At the rear end of each carbon boom (20 mm outside, 17 inside, its end at z 0 with z aft) a drone's tail unplugs by hand, and this is the fixed half of the joint. A plug of 13.94 mm enters from behind to z 1, its flange of 18 mm seats at z 22, and a ring threaded M20 × 1 draws it home, its front edge then at z 9 on a rubber washer, 22 × 18.4 × 1.2 mm, that keeps it from shaking loose. A connector insert, 10 mm across, fills z −12 to 0 with its lead running forward, the tail pushes with 15 N at z 383, and 300 are needed a year for outdoor use.

Every surface is round about one axis, so the socket is turned from aluminium 6061-T6. It is anodised because it is bonded to carbon and stands in the weather.

A 16.9 mm spigot, 28 mm long, goes into the boom. Behind it a 22 mm collar butts on the tube's end and backs the washer at z 8. The ring stops at z 9, which squeezes the washer from 1.2 to 1 mm.

A relief of 18.4 mm gives the washer its seat and the thread its run-out. The M20 × 1 thread follows from z 10 to 22. The 14 mm bore guides the plug over 21 mm, so the plug, not the thread, takes the bending. The weakest section is at z 0, where that bore meets the 16.9 mm spigot and leaves a wall of 1.45 mm: the tail's 5.7 N m gives only 23 MPa there.

Forward of z 0 the bore narrows to 10.1 mm for the insert and its lead.

CAD program (CadQuery, mm):

```python
"""Coupling socket."""

import cadquery as cq

BOOM = (20, 17)
COLLAR = (22, 8)
THREAD_D = 20
THREAD_LONG = 14
PLUG_D = 14
SOCKET_SPIGOT = 28
CONTACT = (10, 12)
RELIEF_D = 18.4
SOCKET_END = COLLAR[1] + THREAD_LONG  # from the end of the boom

spigot, thread, relief, bore = BOOM[1] / 2 - 0.05, THREAD_D / 2, RELIEF_D / 2, CONTACT[0] / 2 + 0.05
socket = (
    cq.Workplane("XZ")
    .polyline([
        (bore, -SOCKET_SPIGOT), (spigot - 0.8, -SOCKET_SPIGOT), (spigot, 0.8 - SOCKET_SPIGOT), (spigot, 0),
        (COLLAR[0] / 2, 0), (COLLAR[0] / 2, COLLAR[1]),
        (relief, COLLAR[1]), (relief, COLLAR[1] + 2), (thread, COLLAR[1] + 2),
        (thread, SOCKET_END - 0.8), (thread - 0.8, SOCKET_END),
        (PLUG_D / 2 + 0.5, SOCKET_END), (PLUG_D / 2, SOCKET_END - 0.5), (PLUG_D / 2, 0), (bore, 0),
    ])
    .close()
    .revolve(360, (0, 0), (0, 1))
)

result = socket
```
